The index finger of a prosthetic hand hinges on this pin, which also turns a position sensor. Distances run along the pin from the knuckle's middle, minus toward the thumb. The finger's nylon hub, from -1.1 to 6.7 mm, has a 3.94 mm bore and must hold the pin fast; the palm's two lugs turn on it, with a 4.03 mm bore from -4.3 to -5.7 mm and a 3.23 mm bore from 7.0 to 9.4 mm, and so does a steel plate with a 4.03 mm hole from -4.1 to -2.6 mm. The next finger's lug stands right behind that second bore, so the pin can be fitted, turned to the sensor's zero and removed only from the thumb's side. There the sensor takes a 4 mm D shaft, 3.5 mm across the flat, between -5.7 and -7.8 mm. A push on the straight finger loads the pin with about 140 N across its axis, centred on the knuckle's middle. Twenty a year are wanted.

Everything has to happen from one end, so the pin may be nowhere larger than its 4 mm shank, and a head is ruled out. It is turned from stainless 303 bar.

The shank runs from -7.4 to 6.7 mm, tight in the hub. There it steps down to a 3.2 mm journal, 2.3 mm long, which enters the far lug's smaller bore. The step stands 0.3 mm off that lug, which stops a pin that is pressed too far, and the journal ends at 9.0 mm, inside the lug. The thumb's side lies nearer the load and takes 140 × 8 / 13 = 86 N, so the nylon sees 86 / (4 × 1.4) = 15 MPa there, and 54 / (3.2 × 1.7) = 10 MPa at the journal, whose last 0.3 mm is chamfered and bears nothing.

The 2 mm long sensor flat and the M2 thread, 3 mm deep, share the near end. The flat leaves 0.5 mm of wall beside the thread. That is enough for a screw that only draws the pin out, and the flat also gives the fitting tool its angle.

The model, in CadQuery:

```python
"""Index pin. The middle finger's lug stands before its far end, so it is pressed in, clocked and drawn out by the end with the flat.

z = 0 is that end, 7.4 mm from the knuckle's middle toward the thumb; z runs away from the thumb.
"""

import cadquery as cq

LEAD_IN = 0.3
PIN_D = 4
PIN_FROM = -7.4
KNUCKLE_PIN_HEAD = 2.3
PIN_FLAT, PIN_FLAT_LENGTH = 3.5, 2  # the 4 mm D shaft of an 11 x 12 rotary position sensor
PULL_D = 2
PULL_DEPTH = 3
INDEX_JOURNAL = 3.2
BORE_LEAD_IN = 0.15
ARBOR_END = 6.7


def pull_thread(z, way):
    """The tapped hole in a pin's end at z, from its mouth to the axis."""
    r, core, floor = PULL_D / 2, 0.4 * PULL_D, z + way * PULL_DEPTH
    return [(r, z), (r, floor), (core, floor), (core, floor + way), (0, floor + 1.3 * way)]


r, journal, shank, c = PIN_D / 2, INDEX_JOURNAL / 2, ARBOR_END - PIN_FROM, BORE_LEAD_IN
end = shank + KNUCKLE_PIN_HEAD

# Half a section in (radius, z), for a revolve about z.
profile = [
    *pull_thread(0, 1)[::-1],
    (r - LEAD_IN, 0),
    (r, LEAD_IN),
    (r, shank - c),
    (r - c, shank),
    (journal, shank),
    (journal, end - LEAD_IN),
    (journal - LEAD_IN, end),
    (0, end),
]
pin = cq.Workplane("XZ").polyline(profile).close().revolve(360, (0, 0, 0), (0, 1, 0))

sensor_flat = (
    cq.Workplane("XY")
    .box(PIN_D, 2 * PIN_D, PIN_FLAT_LENGTH, centered=(False, True, False))
    .translate((PIN_FLAT - PIN_D / 2, 0, 0))
)

result = pin.cut(sensor_flat)
```
